Design the arm that holds a rover's magnetic compass away from its motors and power cables. It mounts on the front faces of two 25 mm square posts, 72 mm to either side of the vehicle's middle plane, each with two M6 threads 42 mm apart; the lower row is the datum for heights, and a deck lies 98 above it. The compass weighs 330 g, is 76 mm tall, centred 49 above the datum, and has two M4 threads in its back, at 34 and 64 above the datum and 325 out to the left. It must not swing while the rover drives over rocks, and the arm itself may not be magnetic. One is needed a year.

The compass hangs 240 mm beyond the nearer post, and the direction that matters is fore and aft, where a flat plate is weakest. Thickness settles it. At 5 mm, a 10 N push at the compass moves it about 0.5 mm; a 2 mm sheet would give nearly 8.

5052 aluminium isn't magnetic. The compass's two M4 screws must be brass, since steel ones so close behind it would falsify its heading. Laser cutting makes the plate in one pass without folds or welds.

It is 465 long, from 360 left to 105 right, so it takes in both posts and all four M6 screws share the twist. It is 130 high, from 43 below the datum to 87 above. The top is level with the compass and stays 11 under the deck. Holes are 6.6 for the posts and 4.5 for the compass, whose screws enter from behind. Corners are rounded to 3.

The part in OpenSCAD (millimetres):

```openscad
// Outrigger plate: x to the rear, y to the right from the middle plane, z up; the lower row of M6 screws, the datum for heights, is at z = 433.

$fn = 96;

// ISO 273, medium
CLEAR_4 = 4.5;
CLEAR_6 = 6.6;

function pm(v, about = 0) = [about - v, about + v];

POST = 25;
FRONT_POST_X = -119.5;
FRONT_POST_Y = pm(72);
OUTRIGGER_Y = [-360, 105];
OUTRIGGER_Z = [390, 520];
OUTRIGGER_SCREWS_Z = [433, 475];
COMPASS_Y = -325;
COMPASS_Z = 482;
OUTRIGGER_T = 5;
CORNER_R = 3;

face = FRONT_POST_X - POST / 2;

// Round holes at every pairing of ys and zs
module holes(d, ys, zs) {
    for (y = ys, z = zs)
        translate([y, z]) circle(d = d);
}

// The plate's outline, y across and z up
module outline() {
    offset(r = CORNER_R) offset(delta = -CORNER_R)
        translate([OUTRIGGER_Y[0], OUTRIGGER_Z[0]])
            square([OUTRIGGER_Y[1] - OUTRIGGER_Y[0], OUTRIGGER_Z[1] - OUTRIGGER_Z[0]]);
}

module plate() {
    translate([face - OUTRIGGER_T, 0, 0])
        rotate([90, 0, 90])
            linear_extrude(height = OUTRIGGER_T)
                difference() {
                    outline();
                    holes(CLEAR_6, FRONT_POST_Y, OUTRIGGER_SCREWS_Z);
                    holes(CLEAR_4, [COMPASS_Y], pm(15, COMPASS_Z));
                }
}

plate();
```
